Two reed switches tell an actuator when to stop. They are worked by a disc magnet, 6 mm in diameter and 2 mm thick, that travels with the inner push tube. Design what carries the magnet.

Take the push tube's outer face as zero.
- The tube's wall is 2 mm thick and has a 6.1 mm hole for this part.
- The fixed outer tube's inner wall is 6 mm away. The push tube can shift up to 0.5 mm toward it and must never rub there.
- The reeds lie outside that wall, 12 mm from zero. They close reliably only if the magnet's face comes within 7.5 mm of them.

There is no load beyond the magnet's own pull, but a lost magnet means a missed stop. Some grease and damp are about. One per actuator, 2,000 a year.

The magnet has to stand off the push tube. Flush with its face it would run 12 mm from the reeds, and on a small disc's axis the field there is only about a quarter of that at 7 mm.

So the holder is a small pedestal. The magnet lies with its face 5 mm out, 7 mm from the reeds. A rim stands 0.2 mm above it and would touch first. That rim is at 5.2 mm, which leaves 0.8 mm to the outer wall, or 0.3 mm with the push tube fully to one side.

- **Foot:** a 6 mm spigot, 1.8 mm long, bonded into the hole. It ends short of the wall's inner face.
- **Shoulder:** 8.5 mm in diameter. It sets the height and can't be pushed through the hole.
- **Pocket:** 6.1 mm, for gluing the magnet in.
- **Core:** hollow from below, so that the thick middle doesn't sink.

It must not be magnetic. ASA is moulded to these steps directly, with nothing to machine.

The model, in CadQuery:

```python
"""Magnet holder. Bonded into the push tube's wall up to its shoulder; the rim stands over the magnet"""

import cadquery as cq

MOULD_BLEND = 0.6
DOWEL_OVER = 0.1
ROD_WALL = 2
MAGNET_D = 6
MAGNET_THICK = 2
MAGNET_LIFT, MAGNET_RIM, MAGNET_HOLDER_D = 3, 0.2, 8.5  # its holder carries it 1 under the outer tube's wall

top = MAGNET_LIFT + MAGNET_THICK + MAGNET_RIM

holder = cq.Workplane("XY").circle(MAGNET_HOLDER_D / 2).extrude(top, taper=1)
spigot = cq.Workplane("XY").circle(MAGNET_D / 2).extrude(MAGNET_RIM - ROD_WALL, taper=1)
pocket = (
    cq.Workplane("XY", origin=(0, 0, MAGNET_LIFT))
    .circle((MAGNET_D + DOWEL_OVER) / 2)
    .extrude(top - MAGNET_LIFT, taper=-0.6)
)
bore = (
    cq.Workplane("XY", origin=(0, 0, MAGNET_RIM - ROD_WALL))
    .circle((MAGNET_D - 2.4) / 2)
    .extrude(MAGNET_LIFT - 1.5 - (MAGNET_RIM - ROD_WALL), taper=1)
    .faces(">Z")
    .edges()
    .fillet(MOULD_BLEND)
)

result = holder.union(spigot).cut(pocket).cut(bore)
```
